The back of our guitar has two joined cavities that need closing, 400 times a year. Datum: the centreline, and the line on which the strings are threaded in from the back; Y runs toward the neck. One cavity spans X -33 to 45 and Y -20.5 to 9. The other spans X ±29 and runs on to Y 110. The pine back is flat from X -50 to 70 and Y -45 to 130.

Inside, a steel block swings and three springs stretch; the block stays 5 mm below the surface. Clothes and fingers must be kept out. The six strings enter at a pitch of 10.5, centred on the datum, each with a 3.8 mm ball on its end. Players must be able to change them without tools. The cover rubs against the player's body. Nothing else loads it.

Nothing but the player leans on this cover, so 2 mm ABS sheet is enough, drilled and routed to shape. At 400 a year a flat sheet needs no mould.

One rectangle of 100 x 152 mm with 6 mm corners closes both cavities. It laps on to the wood by at least 9.5 mm all round, which leaves room for the screws. Six 3 mm countersunk wood screws hold it, three down each long side, 70 mm apart, so the long edges can't bow away from the back. Their countersinks are 1.3 deep and leave 0.7 mm of sheet under the heads, which lie flush and don't catch clothes.

A slot of 64 x 12 mm lies over the string line. The outer strings are 52.5 mm apart, so every ball end goes in with the cover on, while all but the block's foot and the springs' ends stays covered.

The part in FreeCAD (millimetres):

```python
"""Rear cover.

The string line lies at Y -10 here, so the brief's Y is 10 more than the program's. X runs toward the treble strings.
The cover lies on the wood at Z 0, and its outside faces -Z.
"""

import FreeCAD as App
import Part
from FreeCAD import Vector

SCREW_D = 3
SCREW_HOLE = 3.4
STRING_HOLE_Y = -10
COVER, COVER_AT, COVER_T, COVER_SLOT = (100, 152), (6, 36), 2, (64, 12)
COVER_SCREWS = [(COVER_AT[0] + x, COVER_AT[1] + y) for x, y in ((-44, 70), (44, 70), (-44, 0), (44, 0), (-44, -70), (44, -70))]

corner = Vector(COVER_AT[0] - COVER[0] / 2, COVER_AT[1] - COVER[1] / 2, -COVER_T)
cover = Part.makeBox(COVER[0], COVER[1], COVER_T, corner)
upright = [e for e in cover.Edges if abs(e.tangentAt(e.FirstParameter).z) > 0.9]
cover = cover.makeFillet(6, upright)

r = COVER_SLOT[1] / 2
x = COVER_SLOT[0] / 2 - r
y = STRING_HOLE_Y
z = -COVER_T - 1
slot = Part.Wire([
    Part.LineSegment(Vector(-x, y - r, z), Vector(x, y - r, z)).toShape(),
    Part.Arc(Vector(x, y - r, z), Vector(x + r, y, z), Vector(x, y + r, z)).toShape(),
    Part.LineSegment(Vector(x, y + r, z), Vector(-x, y + r, z)).toShape(),
    Part.Arc(Vector(-x, y + r, z), Vector(-x - r, y, z), Vector(-x, y - r, z)).toShape(),
])
cover = cover.cut(Part.Face(slot).extrude(Vector(0, 0, COVER_T + 2)))

# countersunk from below
for x, y in COVER_SCREWS:
    cover = cover.cut(Part.makeCylinder(SCREW_HOLE / 2, COVER_T + 2, Vector(x, y, -COVER_T - 1)))
    cover = cover.cut(Part.makeCone(SCREW_D, 0, SCREW_D, Vector(x, y, -COVER_T)))

result = cover
Part.show(result)
```
